- Job: turned by hand, it locks an industrial plug into its socket and pulls the two together on a gasket.
- Datum: rear face of the plug's flange; "ahead" is towards the socket.
- Flange: 115.6 mm across, 8.5 mm thick. One notch goes down to radius 50.6 mm, about 28 mm wide at its bottom; a relief opposite goes down to radius 56 mm. The ring is fitted over it from behind.
- Behind the datum: a neck 110 mm across and 3.6 mm long, then a shoulder 112.6 mm across, fitted after the ring.
- Socket: two opposite ramps. They need 107 mm between lugs, admit lugs 27° wide, and meet the lugs' backs about 18 mm ahead.
- Load: 400 N forwards. Friction alone must keep it locked.
- Outdoors, -25 to +40 °C, wet hands or gloves.
- Room: 145 mm across.
- 20,000 a year.

The ring must pull on the flange, turn freely and still pass over that flange once. I mould it in PA6.

A lip 3 mm thick with a 110.6 mm bore runs on the neck with 0.3 mm play a side and 0.6 mm end play, and overlaps the flange by 2.5 mm. The lugs stand at radius 53.5 mm. Shifted 2.7 mm sideways, one clears the notch and the other the relief, each by 0.2 mm.

The lugs' backs slope at 7°. Its tangent is 0.12, below the usual friction between plastics, so the ring does not unwind. Each lug is cored out behind its rail, down to a 3 mm floor. That floor alone would see 200 N × 5.3 mm / (28 × 3² / 6), about 25 MPa.

Two windows through the lip let blades of the mould form the lugs' backs without slides. Ten ribs, 3.8 mm wide, give grip.

The model, in CadQuery:

```python
"""Bayonet ring.
z = 0 is its front face, 23.7 mm ahead of the flange's rear face at mid end play; +z points away from the socket."""

from math import cos, radians, sin, tan
import cadquery as cq

TAPER = 0.6  # degrees of draft
SHUT_OFF = tan(radians(3.5))  # where steel closes on steel
RING_R, RING_WALL_R, RING_BORE_R, RING_RIM = 65.5, 63.8, 60.4, 2.5
LIP_Z, LIP_T, LIP_R = 24, 3, 55.3
RING_L = LIP_Z + LIP_T
LUG_R, LUG_SPAN, LUG_T = 53.5, 27, 5.5
LUG_SLOPE = 7  # degrees, flat enough to stay locked
RING_RIBS, RIB_W = 10, 3.8
EJECTOR_R, EJECTORS, EJECTOR_D = 62, (60, 120, 240, 300), 6


def outline(*points):
    """A closed sketch through (u, v) or (u, v, corner radius)."""
    corners = [p[:2] for p in points]
    sketch = cq.Sketch().polygon(corners + corners[:1])
    for u, v, radius in (p for p in points if len(p) == 3):
        corner = cq.selectors.NearestToPointSelector((u, v, 0))
        sketch = sketch.reset().vertices(corner).fillet(radius)
    return sketch.reset()


def sector(inner, outer, span):
    """A piece of a ring, astride +x."""
    c, s = cos(radians(span / 2)), sin(radians(span / 2))
    return (
        cq.Sketch()
        .segment((inner * c, -inner * s), (outer * c, -outer * s))
        .arc((outer * c, -outer * s), (outer, 0.0), (outer * c, outer * s))
        .segment((outer * c, outer * s), (inner * c, inner * s))
        .arc((inner * c, inner * s), (inner, 0.0), (inner * c, -inner * s))
        .assemble()
        .reset()
    )


def turned(body, angle):
    """The body turned about the axis of the ring."""
    return body.rotate((0, 0, 0), (0, 0, 1), angle)


# Lugs and their hollows are drawn at the top and narrow downward
lug_plane = cq.Plane(origin=(0, 0, LUG_T + 3), xDir=(1, 0, 0), normal=(0, 0, -1))


def lug_window():
    """The room behind a lug, from its sloping back out through the lip"""
    half, top = 15, RING_L + 1
    rise, wide = half * tan(radians(LUG_SLOPE)), half + top * SHUT_OFF
    window = (
        cq.Workplane("YZ")
        .polyline([(-half, LUG_T - rise), (half, LUG_T + rise), (wide, top), (-wide, top)])
        .close()
        .extrude(RING_R)
    )
    room = (
        cq.Workplane("XZ")
        .polyline([(LUG_R - 1, 0), (RING_BORE_R + 0.3, 0), (RING_BORE_R + 0.6, top), (LUG_R - 3, top)])
        .close()
        .revolve(360, (0, 0, 0), (0, 1, 0))
    )
    # Each lug is cored out beside the rail that rides on the socket
    hollow = (
        cq.Workplane(lug_plane)
        .placeSketch(sector(LUG_R + 3.3, RING_BORE_R + 0.1, LUG_SPAN - 9))
        .extrude(LUG_T, taper=TAPER)
    )
    return window.intersect(room).union(turned(hollow, 2))


mouth = RING_BORE_R + 0.2
ring = (
    cq.Workplane("XZ")
    .placeSketch(outline(
        (mouth + 1.6, 0), (RING_R, 0), (RING_R - 0.05, RING_RIM, 0.6), (RING_WALL_R + 0.25, RING_RIM), (RING_WALL_R, LIP_Z),
        (RING_WALL_R - 1.2, RING_L), (LIP_R + 0.05, RING_L), (LIP_R, LIP_Z), (RING_BORE_R, LIP_Z, 0.8), (mouth, 2)))
    .revolve(360, (0, 0, 0), (0, 1, 0))
)

# Grip ribs
ribs = (
    cq.Workplane("XY")
    .polarArray(RING_R - 2.1, 180 / RING_RIBS, 360, RING_RIBS)
    .placeSketch(cq.Sketch().rect(4, RIB_W).vertices().fillet(0.8).reset())
    .extrude(RING_L - 1, taper=TAPER)
    .translate((0, 0, 1))
)
ring = ring.union(ribs)

# Two wedge lugs for the ramps of an IEC 60309-2 watertight socket
lug = (
    cq.Workplane(lug_plane)
    .placeSketch(sector(LUG_R, RING_WALL_R - 0.3, LUG_SPAN).vertices().fillet(1).reset())
    .extrude(LUG_T + 3, taper=TAPER)
    .faces("<Z")
    .edges()
    .chamfer(0.6)
)
ring = ring.union(lug).union(turned(lug, 180))
window = lug_window()
ring = ring.cut(window).cut(turned(window, 180))

# Ejector marks in the front face
marks = (
    cq.Workplane("XY")
    .pushPoints([(EJECTOR_R * cos(radians(a)), EJECTOR_R * sin(radians(a))) for a in EJECTORS])
    .circle(EJECTOR_D / 2)
    .extrude(0.2)
)
result = ring.cut(marks)
```
